We need the conductor that takes 208 A between the output rectifiers of a 12 V supply and its rear connector. Measure y from the module's rear and heights from the board's top.

The board is 2 mm thick and has slots for soldering, 5.6 mm long in y and 2.9 mm wide, in one line: every 10 mm from y 32 to 112, then at 143, 162, 181 and 200. The rectifiers feed the last four. Other copper runs on the board's surface between the slots.

The connector's back is at y 18.5. Its flat tail lies against the conductor's left side up to y 34.5, from 1.5 to 26 high, and is drawn on by an M4 screw at y 29.5, 13.75 high; the clinch nut wants a 5.4 mm hole. To the right, from y 38.8, an insulated bar of the other pole begins 3.25 mm from the slots' centre line. The cover is 32 mm up. Fan-cooled; 100,000 a year.

Laid flat, a conductor for 208 A would cover a wide strip of board, so this one stands on edge. It is 2.5 mm copper, 24.5 mm deep: 61 mm² and 3.4 A/mm². Beside the nut's hole 48 mm² remain, 4.4 A/mm² if all the current passes there. The thickness leaves 2 mm of air to the other pole.

Being flat, it needs only blanking, tumbling and tinning. It starts at the connector's back and ends just past the last slot, 185 mm in all.

Thirteen legs, 3.8 mm wide with rounded tips, reach 2 mm below the board for soldering. Each has a 6.4 mm shoulder that stands on the board and holds the bar's lower edge 1.5 mm above the copper there. The top edge, 26 mm up, matches the connector's tail.

The price of narrow legs is at the rectifiers: 52 A each, or 5.5 A/mm², over the few millimetres into the board.

The model, in CadQuery:

```python
"""Return bar."""

import cadquery as cq

CLIP_Y = 4.5
CLIP_L = 20
CLIP_BOLT = CLIP_L + 5  # from the clip's mouth to the screw that draws its tail onto the bar
BUS_T = 2.5
BUS_H = 26
BUS_LIFT = 1.5
BUS_LEG = 3.8
BUS_MID = (BUS_H + BUS_LIFT) / 2
TAP_LEGS = [143, 162, 181, 200]  # beside the output rectifiers

start = CLIP_Y + 14
bolts = [CLIP_Y + CLIP_BOLT]

legs = [*range(32, 113, 10), *TAP_LEGS]
bar = (
    cq.Workplane("YZ")
    .moveTo(start, BUS_LIFT)
    .rect(legs[-1] + 3.2 - start, BUS_H - BUS_LIFT, centered=False)
    .extrude(BUS_T / 2, both=True)
    .pushPoints([(y, BUS_H / 4) for y in legs])
    .rect(6.4, BUS_H / 2)
    .extrude(BUS_T / 2, both=True)
    .pushPoints([(y, 0) for y in legs])
    .rect(BUS_LEG, 8)
    .extrude(BUS_T / 2, both=True)
    .edges("|X")
    .edges(">Z or <Z")
    .fillet(1.25)
)

# for an M4 self-clinching nut
holes = (
    cq.Workplane("YZ")
    .pushPoints([(y, BUS_MID) for y in bolts])
    .circle(2.7)
    .extrude(BUS_T, both=True)
)

result = bar.cut(holes)
```
